This piece closes the back of a toy robot's trunk and thighs, against a front half on a flat upright seam; heights count from the soles, x from the middle, depth from the seam. The front half has 2 mm sockets at (x ±10.5, height 75), (0, 52) and (±16.2, 41), and a boss that reaches 8.2 mm back at height 87.5 for a 2.3 x 10 screw; together the halves trap two 7 mm shoulder pegs (height 83, faces at x ±20, 9.4 mm heads 3.4 mm inside, 7 x 1 O-rings) and an 11 mm neck post (collar top at 93.3, 16 mm flange 1.9 mm below it, 11 x 1.5 O-ring), and each boot has a half-round 12.6 mm socket at x ±16.2, 6 mm deep from height 36 and open below into the hollow boot, behind a 1.2 mm web on the seam. A child may pull arm or head with 70 N, and 200,000 are needed a year.

Everything that this shell traps lies on the seam, so each seat is a half round that draws straight out of the mould. It is injection moulded in ABS with 1.3 mm walls, but the ends of the shoulder stubs are 3.3 mm thick, and they set the cooling time. If the strap and buckle under the back pack were solid, they would be about 3.4 and 4 mm thick, and the buckle would show sink marks and lengthen the cooling of every shot. So both are cored from inside to 11.1 mm behind the seam, 1.3 mm in from their sides; that leaves 1.3 mm under the strap and 1.6 mm under the buckle's sunk face.

The peg seats are 7.2 mm in bore. An 8.6 mm gland in their outer 1.3 mm squeezes the ring by 20%. The collar's plate is 1.7 mm thick, and its 13.3 mm seat squeezes the neck ring by 23%. The peg heads overlap their seats by 1.1 mm all round and the flange by 1.35 mm, which is what takes the pull.

The screw's head sits 9.6 mm behind the seam and ends at 11.5 mm, deeper than the chest is there. A moulded back pack, 18.8 mm deep, gives its 4.7 mm well room and dresses the back.

Five 1.9 mm pins only locate. The half stubs belong to a 12.68 mm round, so the boots press on them and hold the seam shut at the bottom.

CAD program (build123d, mm):

```python
"""Body back, lying as in its mould: x across, y the height above the soles, z backward from the seam."""

import functools
import math
from build123d import *

WALL = 1.3
DRAFT, POST_DRAFT = 1.5, 0.6  # degrees
GROOVE_W, GROOVE_DEPTH = 0.55, 0.35
SOFT = 0.25  # radius on the edges of shallow ornament
PIN_D, PIN_L, PIN_LEAD, PIN_PLAY = 2, 3, 0.3, 0.1  # these pins only locate
SOCKET_POST_D = 3.8
PIN_POST_D = 3
CLEAR_D = 2.5
BOSS_D = 4.6
WELL_D = 4.7  # the screw lies at the bottom of a well
WELL_BOSS_D, SEAT_T = 7, 1.4
SHOULDER_X, SHOULDER_H = 20, 83
NECK_H = 93.3
LEG_X, KNEE_H = 16.2, 36
PEG_D = 7
PEG_SEAT_L = 3.3
PEG_PLAY = 0.2
NECK_SEAT_L = 1.7
NECK_LAND = 0.8
SHOULDER_GLAND_D = 8.6
SHOULDER_GLAND_L = 1.3
NECK_SEAT_D = 13.3
FACE_CONE = 2  # degrees by which turning faces fall away from their axis
CHEST = ((60, 0, 13, 10.5, 9, 2.4), (63.5, 0, 15, 12.5, 10, 2.5), (68, 0, 17.2, 14.8, 10.5, 2.6), (73.5, 0, 18.5, 16.4, 11, 2.7),
         (79, 0, 18.8, 16.8, 11, 2.7), (84, 0, 17.8, 15.6, 11, 2.5), (88, 0, 15.8, 13.7, 10.5, 2.3), (91, 0, 11.5, 10.5, 9, 2))
PELVIS = ((43.3, 0, 2.4, 1.4, 1.4, 2), (44.6, 0, 7.6, 5, 5, 2), (47, 0, 13.5, 8.4, 8.4, 2.2), (52, 0, 19, 11.2, 11, 2.3),
          (58, 0, 19, 12, 11.5, 2.3), (61, 0, 17.6, 11.5, 11, 2.3), (65.5, 0, 12.5, 9, 8.3, 2.3))
THIGH = ((35, LEG_X, 7, 7, 7, 2.4), (42, LEG_X, 7.1, 7.1, 7.1, 2.4), (47, 15.7, 7.4, 7.5, 7.5, 2.4), (52, 14, 7.6, 8, 8, 2.3),
         (56, 12.2, 7.2, 7.8, 7.8, 2.2), (60.5, 9.5, 5.6, 6.2, 6.2, 2))
BACK_FULLNESS = 2.4
BRIEFS = ((8.2, 41), (9.2, 49.2), (15, 54.8), (18, 57.7), (23, 58.2), (23, 68))
THIGH_PLATE = ((26, 53.6), (20.5, 52.4), (18, 49.3), (15, 44.2), (12, 41), (6, 40.7), (6, 33), (19, 33), (18.9, 44.5), (20.7, 46.1), (26, 47.6))
THIGH_PLATE_RISE = 0.5
INSEAM, INSEAM_W, INSEAM_RISE = ((6, 40), (12, 40), (12, 48), (6, 48)), 2.7, 0.3
CAPSULE_AT, CAPSULE_L, CAPSULE_W, CAPSULE_ANGLE = (21, 55.2), 10, 2.3, 33
STUB_D, STUB_L, STUB_WEB, STUB_LEAD, STUB_TIGHT = 12.6, 8, 1.2, 0.5, 0.08
SHOULDER_STUB_R, SHOULDER_STUB_ROOT = 9, 9
COLLAR_R, COLLAR_ROOT = 12.5, 86
BODY_PINS = ((-10.5, 75), (10.5, 75), (0, 52), (-LEG_X, 41), (LEG_X, 41))
BODY_SCREW_H = 87.5
BODY_BOSS_Z = 8.2  # where the screw's two bosses meet
CHEST_PLATES = ((0, 88.5), (6.5, 87.7), (10.6, 85.9), (13.3, 82.9), (16.6, 80.1), (15, 77.4),
                (12.5, 78.9), (11.5, 81), (8.9, 83.6), (6.1, 84.8), (0, 85.5))
CHEST_WINDOW = ((8, 77.5), (8, 74.4))
VENTS, VENT, VENT_ARC_H, VENT_ARC_R, VENT_STEP = 7, (1.9, 1.1), 56.6, 11, 11
BELLY_H, BELLY = 61, (8.6, 4.3)
PACK_W, PACK_BOTTOM, PACK_TOP, PACK_DEPTH, PACK_R, PACK_EDGE = 31.2, 68.2, 91.6, 18.8, 43, 0.7
PACK_LINE, PACK_LINE_W = ((0, 84), (7.3, 84.3), (9.8, 86.8), (16.5, 87.3)), 0.8
GRILLE_H, GRILLE, GRILLE_RIM, GRILLE_RISE = 68.8, (9.5, 8.3), 1.2, 0.8
GRILLE_RIBS, GRILLE_RIB_W, GRILLE_PITCH = 7, 0.85, 1.85
STRAP_W, STRAP_Z = 8, 12.4
BUCKLE = ((6.9, 64.7), (6.9, 61.2), (4, 58.6))
STRAP = ((STRAP_W / 2, PACK_BOTTOM + 2), (STRAP_W / 2, BUCKLE[1][1]))
BUCKLE_Z, BUCKLE_RIM, BUCKLE_SUNK = 13.3, 1, 0.6
BASE = (Align.CENTER, Align.CENTER, Align.MIN)
FRONT, BACK = 1, -1
FAR = 60
GENTLE = 32  # an outline flows through a corner that turns by fewer degrees


def slope(degrees):
    return math.tan(math.radians(degrees))


def both_sides(half):
    """A symmetric outline from its right half."""
    return [*half, *((-x, y) for x, y in reversed(half) if x)]


def even(rows, count=16):
    """Rows at even steps, on curves that pass through the given ones without overshooting."""
    steps = [math.hypot(b[0] - a[0], max(abs(v - u) for u, v in zip(a[1:5], b[1:5]))) for a, b in zip(rows, rows[1:])]
    rates = [[(v - u) / h for u, v in zip(a, b)] for a, b, h in zip(rows, rows[1:], steps)]
    slopes = [rates[0], *([2 * p * q / (p + q) if p * q > 0 else 0 for p, q in zip(a, b)] for a, b in zip(rates, rates[1:])), rates[-1]]
    out = []
    for i in range(count):
        s, k = i * sum(steps) / (count - 1), 0
        while k < len(steps) - 1 and s > steps[k]:
            s, k = s - steps[k], k + 1
        t, h = s / steps[k], steps[k]
        out.append([(1 + 2 * t) * (1 - t) ** 2 * a + t * (1 - t) ** 2 * h * p + t * t * (3 - 2 * t) * b + t * t * (t - 1) * h * q
                    for a, b, p, q in zip(rows[k], rows[k + 1], slopes[k], slopes[k + 1])])
    return out


def grown(rows, rise):
    """Height, left, right, front, back and fullness of the surface that stands rise above the rows'."""
    rims = [(y, half - x, half + x, front, back, n) for y, x, half, front, back, n in even(rows)]
    out = []
    for k, rim in enumerate(rims):
        a, b = rims[max(k - 1, 0)], rims[min(k + 1, len(rims) - 1)]
        flares = [(b[i] - a[i]) / (b[0] - a[0]) for i in range(1, 5)]
        lift = -rise * math.sin(math.atan((flares[2] + flares[3]) / 2))
        left, right, front, back = (r + f * lift + rise * math.hypot(1, f) for r, f in zip(rim[1:5], flares))
        out.append((rim[0] + lift, -left, right, front, back, rim[5]))
    return out


def arch(y, x0, x1, depth, n):
    """Half a section, from x1 over depth to x0; it leans in from the seam by the draft."""
    middle, half, lean, step = (x0 + x1) / 2, (x1 - x0) / 2, slope(DRAFT) * abs(depth), math.pi / 12
    points = []
    for k in range(13):
        c, s = math.cos(k * step), math.sin(k * step) * (k < 12)
        r = (abs(c) ** n + s ** n) ** (-1 / n)
        points.append(Vector(middle + (half - lean * r * s) * r * c, y, depth * r * s))
    ends = [Vector(-lean, 0, way * depth) * step for way in (1, -1)]
    return Edge.make_spline(points, ends, parameters=list(range(13)), scale=False)


@functools.cache
def half_body(rows, side, rise=0):
    """The front or back half of a sculpted body, lying on its seam."""
    arches = [arch(y, x0, x1, front, n) if side == FRONT else arch(y, x0, x1, back, min(n, BACK_FULLNESS))
              for y, x0, x1, front, back, n in grown(rows, rise)]
    skin = Shell.make_loft([Wire([a]) for a in arches]).face()
    rims = skin.edges().sort_by(lambda e: e.center().Z)
    chords = [Edge.make_line(e @ 0, e @ 1) for e in rims[2:]]
    caps = [Face(Wire([e, chord])) for e, chord in zip(rims[2:], chords)]
    return Solid(Shell([skin, *caps, Face(Wire([*rims[:2], *chords]))])).fix()


def outline(points, corner=0, inset=0):
    """A face inside the points by inset. Its corners are rounded, as far as their sides have room."""
    points = [Vector(p) for p in points]
    if sum(a.cross(b).Z for a, b in zip(points, points[1:] + points[:1])) < 0:
        points.reverse()
    corners = lambda ps: zip(ps[-1:] + ps[:-1], ps, ps[1:] + ps[:1])
    inward = lambda a, b: Vector(0, 0, 1).cross(b - a).normalized()
    points = [p + (inward(a, p) + inward(p, b)) * (inset / (1 + inward(a, p).dot(inward(p, b)))) for a, p, b in corners(points)]
    with BuildSketch() as sketch:
        with BuildLine():
            if corner:
                bends = []
                for a, p, b in corners(points):
                    turn = (p - a).get_angle(b - p)
                    run = min(corner * slope(turn / 2) if turn > GENTLE else FAR, 0.45 * (p - a).length, 0.45 * (b - p).length)
                    bends.append(TangentArc(p + (a - p).normalized() * run, p + (b - p).normalized() * run, tangent=p - a))
                for a, b in zip(bends, bends[1:] + bends[:1]):
                    Line(a @ 1, b @ 0)
            else:
                Polyline(*points, close=True)
        make_face()
    return sketch.sketch


def slab(face, depth=FAR / 2, lean=0, edge=0):
    """A face raised along z; its sides lean in by so many degrees, and edge rounds its top."""
    with BuildPart() as part:
        extrude(face, depth, dir=(0, 0, 1))
        if lean:
            draft(part.faces().sort_by(Axis.Z)[1:-1], Plane.XY.offset(face.center().Z), lean)
        if edge:
            fillet(part.faces().sort_by(Axis.Z)[-1].edges(), edge)
    return part.part


def relief(body, cutter, edge=0):
    """The share of a body that lies in the cutter; edge rounds the rim of its skin."""
    with BuildPart() as part:
        add(body)
        add(cutter, mode=Mode.INTERSECT)
        if edge:
            skins = [f for f in part.faces() if f.geom_type in (GeomType.BSPLINE, GeomType.SPHERE) or f.normal_at().Z > 0.9]
            fillet([e for f in skins for e in f.edges() if e.center().Z > 0.01], edge)
    return part.part


def sunk(face, body, edge=0):
    """A cutter that sinks a face down to the body; edge rounds the rim of its floor."""
    with BuildPart() as part:
        extrude(face, FAR / 2, dir=(0, 0, 1))
        add(body, mode=Mode.SUBTRACT)
        if edge:
            fillet([e for f in part.faces() if f.normal_at().Z < -0.1 for e in f.edges()], edge)
    return part.part


def turned(points, axis, arc=360):
    """A profile on the XY plane, revolved; half a turn lies above the seam."""
    with BuildPart() as part:
        with BuildSketch():
            Polygon(*points, align=None)
        revolve(axis=axis, revolution_arc=arc)
    return part.part


def upright(points):
    """A profile of radius and height, revolved about z."""
    with BuildPart() as part:
        with BuildSketch(Plane.XZ):
            Polygon(*points, align=None)
        revolve(axis=Axis.Z)
    return part.part


def taper(d, z0, z1, lean=POST_DRAFT):
    """A post or cored hole, d across at z0, that widens toward z1."""
    return upright([(0, z0), (d / 2, z0), (d / 2 + abs(z1 - z0) * slope(lean), z1), (0, z1)])


def pin(d=PIN_D - PIN_PLAY, length=PIN_L):
    """A pin under the seam, with its lead-in."""
    return upright([(0, 0), (d / 2, 0), (d / 2, PIN_LEAD - length), (d / 2 - PIN_LEAD, -length), (0, -length)])


ALONG_HEIGHT = Axis((0, 0, 0), (0, -1, 0))


def shoulder_stub(inset=0):
    r, x = SHOULDER_STUB_R - inset, SHOULDER_X - (PEG_SEAT_L if inset else 0)
    fall = (r - PEG_D / 2) * slope(FACE_CONE)
    profile = [(SHOULDER_STUB_ROOT, 0), (x, 0), (x, PEG_D / 2), (x - fall, r), (SHOULDER_STUB_ROOT, r + fall)]
    return Pos(0, SHOULDER_H) * turned(profile, Axis.X, 180)


def collar(inset=0):
    r, top, land = COLLAR_R - inset, NECK_H - (NECK_SEAT_L if inset else 0), NECK_SEAT_D / 2 + NECK_LAND
    fall = (r - land) * slope(FACE_CONE)
    return turned([(0, COLLAR_ROOT - r / 2), (r, COLLAR_ROOT), (r, top - fall), (land, top), (0, top)], ALONG_HEIGHT, 180)


def knee_stub(inset=0):
    """Half a round stub, which is pressed into one of the boot's two sockets."""
    r, end = (STUB_D + STUB_TIGHT) / 2 - inset, KNEE_H - STUB_L + inset
    with BuildPart() as part:
        add(turned([(0, end - r * slope(DRAFT)), (r - STUB_LEAD / 2, end), (r, end + STUB_LEAD), (r, KNEE_H + 2), (0, KNEE_H + 3)], ALONG_HEIGHT, 180))
        if not inset:
            with Locations((0, KNEE_H)):
                Box(FAR, FAR, STUB_WEB - STUB_TIGHT, align=(Align.CENTER, Align.MAX, Align.CENTER), mode=Mode.SUBTRACT)
    return Pos(LEG_X, 0) * part.part


def above_knee(inset=0):
    with BuildSketch() as sketch:
        with Locations((0, KNEE_H + inset)):
            Rectangle(FAR, FAR, align=(Align.CENTER, Align.MIN))
    return slab(sketch.sketch, lean=DRAFT)


def thigh(side):
    with BuildSketch() as capsule:
        with Locations(CAPSULE_AT):
            SlotOverall(CAPSULE_L, CAPSULE_W, rotation=CAPSULE_ANGLE)
            SlotOverall(CAPSULE_L - 2 * GROOVE_W, CAPSULE_W - 2 * GROOVE_W, rotation=CAPSULE_ANGLE, mode=Mode.SUBTRACT)
    with BuildPart() as part:
        add(half_body(THIGH, side))
        add(sunk(capsule.sketch, half_body(THIGH, side, -GROOVE_DEPTH)), mode=Mode.SUBTRACT)
        add(relief(half_body(THIGH, side, THIGH_PLATE_RISE), slab(outline(THIGH_PLATE, 1.5), 12, DRAFT), 0.3))
        add(relief(half_body(THIGH, side, INSEAM_RISE), slab(outline(INSEAM), INSEAM_W)))
        add(above_knee(), mode=Mode.INTERSECT)
        add(knee_stub())
    return part.part


def limb_roots(side, inset=0):
    """Both shoulder stubs and both thighs, or the room in them."""
    with BuildPart() as part:
        if inset:
            add(relief(half_body(THIGH, side, -inset), above_knee(inset)))
            add(knee_stub(inset))
        else:
            add(thigh(side))
        add(shoulder_stub(inset))
        mirror(about=Plane.YZ)
    return part.part


def pelvis(side, inset=0):
    return relief(half_body(PELVIS, side, -inset), slab(outline(both_sides(BRIEFS), 1, inset), 15, DRAFT), 0 if inset else 0.5)


def chest_recesses():
    """Shallow recesses in the chest of the front half; this half has none."""
    with BuildSketch() as beds:
        add(outline(both_sides(CHEST_PLATES), 0.8))
        add(outline(both_sides(CHEST_WINDOW), 0.5))
        with Locations((0, BELLY_H)):
            Ellipse(*BELLY)
    with BuildSketch() as vents:
        with Locations((0, VENT_ARC_H)):
            with PolarLocations(VENT_ARC_R, VENTS, 90 - VENT_STEP * (VENTS - 1) / 2, VENT_STEP * VENTS, rotate=False):
                SlotOverall(*VENT, rotation=90)
    floor = half_body(CHEST, FRONT, -GROOVE_DEPTH)
    return [sunk(beds.sketch, floor), sunk(vents.sketch, floor, SOFT)]


def pack_face(rise=0):
    """The cylinder that gives the back pack its curve."""
    return Solid.make_cylinder(PACK_R + rise, FAR, Plane((0, PACK_TOP - FAR / 2, PACK_DEPTH - PACK_R), x_dir=(0, 0, -1), z_dir=(0, 1, 0)))


def pack(inset=0):
    with BuildPart() as part:
        with BuildSketch():
            with Locations((0, (PACK_BOTTOM + PACK_TOP) / 2)):
                RectangleRounded(PACK_W - 2 * inset, PACK_TOP - PACK_BOTTOM - 2 * inset, 1.5)
        extrude(amount=PACK_DEPTH + 2, taper=DRAFT)
        add(pack_face(-inset), mode=Mode.INTERSECT)
        if not inset:
            fillet(part.faces().sort_by(Axis.Z)[-1].edges(), PACK_EDGE)
    return part.part


def back_pack():
    """The pack with its panel line and grille, and the strap and buckle under it."""
    upper = [(-x, y) for x, y in PACK_LINE[:0:-1]] + list(PACK_LINE)
    line = outline(upper + [(x, y - PACK_LINE_W) for x, y in reversed(upper)], 0.8)
    with BuildSketch() as grille:
        with Locations((0, GRILLE_H)):
            Ellipse(*GRILLE)
        split(bisect_by=Plane.XZ.offset(-GRILLE_H - 0.2), keep=Keep.BOTTOM)
    with BuildSketch() as slots:
        with Locations((0, GRILLE_H)):
            Ellipse(*(r - GRILLE_RIM for r in GRILLE))
            with GridLocations(GRILLE_PITCH, 0, GRILLE_RIBS, 1):
                Rectangle(GRILLE_RIB_W, FAR, mode=Mode.SUBTRACT)
        split(bisect_by=Plane.XZ.offset(-GRILLE_H - GRILLE_RIM), keep=Keep.BOTTOM)
    with BuildPart() as part:
        add(pack())
        add(relief(pack_face(GRILLE_RISE), slab(grille.sketch), 0.45))
        add(sunk(line, pack_face(-GROOVE_DEPTH), SOFT), mode=Mode.SUBTRACT)
        add(sunk(slots.sketch, pack_face(-GROOVE_DEPTH), 0.35), mode=Mode.SUBTRACT)
        add(slab(outline(both_sides(STRAP)), STRAP_Z, DRAFT, 0.5))
        add(slab(outline(both_sides(BUCKLE), 0.8), BUCKLE_Z, DRAFT, 0.3))
        with BuildSketch(Plane.XY.offset(BUCKLE_Z)):
            add(outline(both_sides(BUCKLE), 0, BUCKLE_RIM))
            Rectangle(BUCKLE_RIM * 0.7, 3 * FAR, mode=Mode.SUBTRACT)
        extrude(amount=-BUCKLE_SUNK, taper=35, mode=Mode.SUBTRACT)
    return part.part


def body_room(side):
    """The inside of a body shell, less its posts and its screw boss."""
    with BuildPart() as room:
        add(half_body(CHEST, side, -WALL))
        add(pelvis(side, WALL))
        add(limb_roots(side, WALL))
        add(collar(WALL))
        if side == BACK:
            add(pack(WALL))
            # The strap and the buckle are cored, so that they neither sink nor slow the moulding.
            for points in (STRAP, BUCKLE):
                add(slab(outline(both_sides(points), 0, WALL), STRAP_Z - WALL, DRAFT))
            with BuildSketch(Plane.XY.offset(BODY_BOSS_Z)) as boss:
                with Locations((0, BODY_SCREW_H + WELL_BOSS_D / 2)):
                    SlotOverall(2 * WELL_BOSS_D, WELL_BOSS_D, rotation=90)
            extrude(amount=PACK_DEPTH, taper=-POST_DRAFT, mode=Mode.SUBTRACT)
        else:
            with Locations((0, BODY_SCREW_H)):
                add(taper(BOSS_D, -BODY_BOSS_Z, PACK_DEPTH), mode=Mode.SUBTRACT)
        with Locations(*BODY_PINS):
            add(taper(SOCKET_POST_D if side == FRONT else PIN_POST_D, 0, PACK_DEPTH), mode=Mode.SUBTRACT)
    return room.part


def seats():
    """The half-round seats of the shoulder pegs, each with a gland for its O-ring, and the seat of the neck's O-ring."""
    r, gland_r = (PEG_D + PEG_PLAY) / 2, SHOULDER_GLAND_D / 2
    inside, gland, outside = SHOULDER_X - PEG_SEAT_L - 1, SHOULDER_X - SHOULDER_GLAND_L, SHOULDER_X + 1
    with BuildPart() as part:
        with Locations((0, SHOULDER_H)):
            add(turned([(inside, 0), (inside, r), (gland, r), (gland, gland_r), (outside, gland_r), (outside, 0)], Axis.X))
        mirror(about=Plane.YZ)
        with Locations((0, NECK_H - NECK_SEAT_L / 2)):
            Cylinder(NECK_SEAT_D / 2, NECK_SEAT_L + 1, rotation=(90, 0, 0))
    return part.part


def trunk(side):
    """Chest, pelvis, thighs, shoulder stubs and collar."""
    with BuildPart() as part:
        add(half_body(CHEST, side))
        if side == FRONT:
            add(chest_recesses(), mode=Mode.SUBTRACT)
        add([pelvis(side), limb_roots(side), collar()])
    return part.part


with BuildPart() as holes:
    add(seats())
    with Locations((0, BODY_SCREW_H)):
        add(taper(WELL_D, BODY_BOSS_Z + SEAT_T, PACK_DEPTH + 1))
        Cylinder(CLEAR_D / 2, PACK_DEPTH, align=BASE)
with BuildPart() as part:
    add([trunk(BACK), back_pack()])
    add(body_room(BACK), mode=Mode.SUBTRACT)
    add(holes.part, mode=Mode.SUBTRACT)
    with Locations(*BODY_PINS):
        add(pin())

result = part.part
```
